- One of two ears that hold the lower end of the hydraulic cylinder that extends a robot's arm.
- The cylinder lies along the arm, in front of it. Its pin is 20 mm thick, and the pin's axis is 36 mm off the arm's flat steel face.
- That face is the 5 mm wall of an S355 tube, 110 mm wide, and the two ears stand about its middle. The tube is welded upright on a 15 mm steel plate, whose top is 69 mm below the pin's axis and which reaches 64 mm out in front of the face.
- The cylinder's eye is just under 25 mm wide and sits between the two ears.
- The pin's head and cap are 38 mm across and bear on the ears' outer sides.
- Peak force 25 kN, along the arm, both ways, shared by the two ears.
- Outdoor use. Sixty are needed each year.

Each ear takes 12.5 kN along the arm, 36 mm from the arm's face: 450 Nm. If that face alone held the ear, by a root 52 mm long and 15 mm thick, the root would have a modulus of 6,760 mm³ and bend at 67 MPa, which the ear's own S355 plate would carry easily. The pin presses on the hole with 12.5 kN / (20 x 15 mm) = 42 MPa.

The arm's 5 mm wall is too weak for such a root. Each half of it would push or pull on the wall with 450 Nm / 35 mm = 13 kN, 25 mm from the tube's side, and bend it by 13 kN x 25 mm / 2 = 162 Nm. About 75 mm of the wall's length would share this, with a modulus of 75 x 5² / 6 = 312 mm³: roughly 520 MPa, against a yield of 355 MPa, so reversals would crack it along the weld. The ear therefore runs on down to the plate under the arm, 69 mm below the pin's axis, stays 57 mm wide there, and is welded to that plate too, with 10 mm cut off its inner corner to clear the arm's own weld. The force then goes straight into the plate, through the 47 mm that the cut leaves, at 12.5 kN / (47 x 15 mm) = 18 MPa. The middle of those 47 mm is only 2.5 mm from the pin's axis, so the force bends this foot by 31 Nm, which adds 6 MPa, and hardly loads the wall.

Round the pin the ear has a 21 mm radius, so the 38 mm head and cap rest fully on it. Straight flanks run from there to the arm's face and down to the plate, and put the material where the force goes.

The outline is flat, so a laser cuts it from plate, and it is welded to the arm's face and to the plate. Two holes cut separately would not line up after welding, so the laser cuts them at 18 mm, and the pair is bored and reamed to 20 mm in line afterwards. The model below shows the hole as finished, at 20 mm.

The model, in CadQuery:

```python
"""Cylinder lug, drawn about the pin's axis: X points to the arm's face, Y up along the arm."""

import math
import cadquery as cq

FORK_T = 15
ARM_Y = 30
ARM_D = 180
ARM_FRONT = ARM_Y - ARM_D / 2
ARM_Z = 333  # top of the plate under the arm
REACH_Y = -96
REACH_BASE_Z = 402
WELD_CUT = 10  # clears the weld between arm and plate
SMALL_PIN_D = 20
EYE_R = 21
TOP_Y = 26

reach, foot = ARM_FRONT - REACH_Y, ARM_Z - REACH_BASE_Z

# where the sloping top edge touches the eye
touch = math.atan2(TOP_Y, reach) + math.acos(EYE_R / math.hypot(reach, TOP_Y))

lug = (
    cq.Workplane("XY")
    .moveTo(-EYE_R, foot)
    .lineTo(reach - WELD_CUT, foot)
    .lineTo(reach, foot + WELD_CUT)
    .lineTo(reach, TOP_Y)
    .lineTo(EYE_R * math.cos(touch), EYE_R * math.sin(touch))
    .tangentArcPoint((-EYE_R, 0), relative=False)
    .close()
    .moveTo(0, 0)
    .circle(SMALL_PIN_D / 2)  # as finished: the laser cuts 18 mm, and the welded pair is bored and reamed in line
    .extrude(FORK_T)
)

result = lug
```
